In a 1.5 kW helical gearbox, of which 3,000 are built a year with one of these in each, this pinion passes 10.2 Nm at 1,400 rpm from the input shaft to the first wheel, in splashed oil, two shifts a day, at a service factor of 1.25. Measured forward from the shaft's front face, the wheel's 20 mm face width is centred at 12 mm, on a parallel axis 66 mm away; it has 87 teeth of module 1.25, a 20° pressure angle, a 17.0° right-hand helix and a profile shift of −0.3, and the pinion is wound into it endwise at assembly. The shaft offers a 14 mm bore, plain for 18 mm and 23 mm deep in all, with an open slot 2.3 mm deep for a 5 × 5 × 14 mm key, and another shaft's end stands 32 mm ahead of the face.

The wheel and the centre distance settle the tooth count: 2 × 66 × cos 17.0° / 1.25 = 101, less 87, leaves 14. A +0.3 profile shift prevents undercut and balances the wheel's −0.3, so the centres stay at 66 mm.

At the service factor, 12.8 Nm on a 9.15 mm pitch radius puts 1.4 kN on the teeth. I use 20MnCr5, carburised for hard flanks over a tough core. The blank is turned from bar, hobbed and shaved while soft, and the shank is ground after hardening.

The teeth are 24 mm wide, 2 mm past the wheel at each end, so small axial errors don't shorten the contact. Chamfered tips ease the entry into mesh.

The 14 mm shank lies inside the 15.9 mm root circle, so the hob runs out freely. Its first 3.5 mm measure 13.95 mm and slide until the slot finds the key. It then rises to 14.03 mm and grips.

The model, in FreeCAD:

```python
"""Input pinion."""

import math
import FreeCAD as App
import Part
from FreeCAD import Vector


class Gear:
    def __init__(self, module, teeth, shift, helix, width):
        self.module = module
        self.teeth = teeth
        self.shift = shift
        self.helix = helix
        self.width = width


class Key:
    def __init__(self, width, height, length, in_shaft, in_hub):
        self.width = width
        self.height = height
        self.length = length
        self.in_shaft = in_shaft
        self.in_hub = in_hub


CENTRES, PRESSURE_ANGLE, THINNING, SHIFT, TIP_CHAMFER = 66, 20, 0.07, 0.3, 0.8
MODULE_1 = 1.25
TEETH_1 = (14, 87)
HELIX_1 = math.degrees(math.acos(MODULE_1 * sum(TEETH_1) / 2 / CENTRES))
PINION_1 = Gear(MODULE_1, TEETH_1[0], SHIFT, -HELIX_1, 24)
KEY_PRESS = 0.03
SHANK_PRESS = 0.03
START_PLAY = 0.05  # each gear slides until it has found its key, and only then grips
SHANK_KEY = Key(5, 5, 14, 3, 2.3)  # DIN 6885; keyways are drawn without their corner radii
SHANK_D = 14
SHANK_L = 20
SHANK_KEY_AT = -11


def pitch_r(gear):
    return gear.module * gear.teeth / 2 / math.cos(math.radians(gear.helix))


def tip_r(gear):
    return round(pitch_r(gear) + gear.module * (1 + gear.shift), 2)


def step(d, start, end, lead=1, root=0.8):
    """One diameter of a turned outline. Outlines are (radius, z, corner): a corner over 0 is a radius, under 0 a chamfer."""
    return [(d / 2, start, -lead), (d / 2, end, root)]


def eased_step(first, d, start, rise, end, lead=1, root=0.8):
    """A press seat that begins at the smaller diameter first, and rises to d over 1 mm."""
    return [*step(first, start, rise, lead, 0), *step(d, rise + (1 if end > start else -1), end, 0, root)]


def gear_seat(bore, press, key, middle, start, end):
    """It grips once the hub is over the round end of the key."""
    return eased_step(bore - START_PLAY, bore + press, start, middle - (key.length - key.width) / 2 - 1, end, root=0.6)


SHANK = gear_seat(SHANK_D, SHANK_PRESS, SHANK_KEY, SHANK_KEY_AT, -SHANK_L, 0)


def turned(outline):
    """A closed outline revolved about Z."""
    points = [Vector(r, 0, z) for r, z, _ in outline]
    edges, ends = [], []
    for k, (_, _, corner) in enumerate(outline):
        p = points[k]
        a = (points[k - 1] - p).normalize()
        b = (points[(k + 1) % len(points)] - p).normalize()
        half = a.getAngle(b) / 2
        reach = corner / math.tan(half) if corner > 0 else -corner
        first, last = p + a * reach, p + b * reach
        if corner > 0:
            middle = p + (a + b).normalize() * (corner / math.sin(half) - corner)
            edges.append(Part.Arc(first, middle, last).toShape())
        elif corner < 0:
            edges.append(Part.LineSegment(first, last).toShape())
        ends.append((first, last))
    for k in range(len(ends)):
        edges.append(Part.LineSegment(ends[k - 1][1], ends[k][0]).toShape())
    half_section = Part.Face(Part.Wire(Part.sortEdges(edges)[0]))
    return half_section.revolve(Vector(0, 0, 0), Vector(0, 0, 1), 360)


def tube(bore, d, width, inner=0, outer=0, z=0):
    """A ring with its inner and outer edges chamfered."""
    return turned([(bore / 2, z, -inner), (d / 2, z, -outer), (d / 2, z + width, -outer), (bore / 2, z + width, -inner)])


def tangent_arc(start, tangent, end):
    """An arc that leaves start along the unit vector tangent."""
    chord = end - start
    length = chord.Length
    along = chord * (1 / length)
    middle = start + (tangent + along) * (length / 2 / (1 + tangent.dot(along)))
    return Part.Arc(start, middle, end).toShape()


def teeth(gear):
    """An involute helical gear about z = 0, where a tooth points along X."""
    r, helix = pitch_r(gear), math.radians(gear.helix)
    pressure = math.tan(math.radians(PRESSURE_ANGLE))
    angle = math.atan(pressure / math.cos(helix))
    base, root, tip = r * math.cos(angle), r - gear.module * (1.25 - gear.shift), tip_r(gear)
    half = (math.pi / 2 + 2 * gear.shift * pressure) / gear.teeth - THINNING / 2 / r + math.tan(angle) - angle
    twist, corner = gear.width * math.tan(helix) / r, 0.3 * gear.module
    start = max(base, root + corner)
    flank = [(q, half - math.tan(math.acos(base / q)) + math.acos(base / q))
             for q in (start + (tip - start) * (k / 4) ** 1.5 for k in range(5))]
    foot = (root, flank[0][1] + corner / root)

    def at(place, tooth, side):
        turn = 2 * math.pi * tooth / gear.teeth + side * place[1] - twist / 2
        return Vector(place[0] * math.cos(turn), place[0] * math.sin(turn), -gear.width / 2)

    edges = []
    for k in range(gear.teeth):
        for side in (1, -1):
            curve = Part.BSplineCurve()
            curve.interpolate([at(p, k, side) for p in flank])
            edge = curve.toShape()
            edges.append(edge)
            edges.append(tangent_arc(at(flank[0], k, side), -edge.tangentAt(edge.FirstParameter), at(foot, k, side)))
        edges.append(Part.Arc(at(flank[-1], k, -1), at((tip, 0), k, 1), at(flank[-1], k, 1)).toShape())
        edges.append(Part.Arc(at(foot, k, 1), at((root, 0), k + 0.5, 1), at(foot, k + 1, -1)).toShape())
    profile = Part.Wire(Part.sortEdges(edges)[0])

    # a straight sweep, turned by a helix of the same height
    spine = Part.Wire([Part.makeLine(Vector(0, 0, -gear.width / 2), Vector(0, 0, gear.width / 2))])
    guide = Part.makeHelix(2 * math.pi * gear.width / abs(twist), gear.width, r, 0, twist < 0)
    guide.translate(Vector(0, 0, -gear.width / 2))
    sweep = Part.BRepOffsetAPI.MakePipeShell(spine)
    sweep.setAuxiliarySpine(guide, True, 0)
    sweep.add(profile, False, False)
    sweep.build()
    sweep.makeSolid()
    return sweep.shape().common(tube(0, 2 * tip + 1, gear.width + 1, outer=TIP_CHAMFER + 1, z=-(gear.width + 1) / 2))


def key_seat(key, d, z):
    """A closed keyway on the +X side of a shaft."""
    x = d / 2 - key.in_shaft
    w = (key.width - KEY_PRESS) / 2
    h = (key.length + 0.2) / 2 - w
    slot = Part.Wire([
        Part.LineSegment(Vector(x, w, z - h), Vector(x, w, z + h)).toShape(),
        Part.Arc(Vector(x, w, z + h), Vector(x, 0, z + h + w), Vector(x, -w, z + h)).toShape(),
        Part.LineSegment(Vector(x, -w, z + h), Vector(x, -w, z - h)).toShape(),
        Part.Arc(Vector(x, -w, z - h), Vector(x, 0, z - h - w), Vector(x, w, z - h)).toShape(),
    ])
    return Part.Face(slot).extrude(Vector(key.height, 0, 0))


pinion = teeth(PINION_1).translated(Vector(0, 0, PINION_1.width / 2))
pinion = pinion.fuse(turned([(0, -SHANK_L, 0), *SHANK, (SHANK_D / 2 + 0.8, 0, 0), (0, 1, 0)])).removeSplitter()
pinion = pinion.cut(key_seat(SHANK_KEY, SHANK_D, SHANK_KEY_AT))

result = pinion
Part.show(result)
```
